- Two sleeved AWG30 wires come down an upright Ø3.6 bore in the aluminium neck of a sensor head, and turn out sideways through a reamed Ø3.5 hole. This part keeps them off the hole's edges.
- Datum: the hole's axis and the neck's flat side.
- The hole meets the wall of the upright bore 4.55 mm in. That bore must stay open for the wires.
- Outside, a fixed cover passes 2.5 mm above the axis, starting 0.8 mm from the neck's side. The part must not touch it as the head travels 105 mm.
- The wires don't flex in use and put no real load on the part, but it must not work loose.
- It goes in before the wires are threaded.
- Clean air, 15 to 35 °C; 150 a year.

Wire insulation bent over an aluminium edge can be cut. A plastic lining prevents that, and at 150 a year it is quickly turned from acetal rod and parted off.

The bush reaches 4.6 mm into the hole, just past the edge where the wires turn, and hardly enters the upright bore. Its own bore is Ø2.4.

It holds without glue. Three rings of Ø3.6 grip the Ø3.5 hole, and the grooves between them are Ø3.4, so only the rings are squeezed. The front ring is tapered to find the hole. The wall is 0.6 mm at the rings.

A collar, Ø4.5 and 0.5 mm thick, stops the bush at the neck's side and covers the outer edge. It stays 0.25 mm below the cover's underside and ends short of the cover's edge.

The part in CadQuery (millimetres):

```python
"""Wire bush. Lines the reamed hole by which the lamp's wires leave the frame, and grips it by three rings."""

import cadquery as cq

BROKEN_EDGE = 0.2
UNDERCUT = 0.9
OUTLET_D = 3.5
OUTLET_L = 4.6
LINER_BORE, LINER_COLLAR, LINER_GRIP = 2.4, 0.5, 0.1  # the bush in that outlet
LINER_GROOVES = (-1.7, -3.4)

inner, outer, collar = LINER_BORE / 2, (OUTLET_D + LINER_GRIP) / 2, OUTLET_D / 2 + LINER_COLLAR
part = (
    cq.Workplane("XZ")
    .polyline([(inner, -OUTLET_L), (outer - BROKEN_EDGE, -OUTLET_L), (outer, 2 * BROKEN_EDGE - OUTLET_L), (outer, 0),
               (collar, 0), (collar, LINER_COLLAR), (inner, LINER_COLLAR)])
    .close()
    .revolve(360, (0, 0), (0, 1))
)
for z in LINER_GROOVES:
    groove = cq.Workplane("XY", origin=(0, 0, z)).circle(collar).circle(outer - LINER_GRIP).extrude(UNDERCUT)
    part = part.cut(groove)

result = part
```
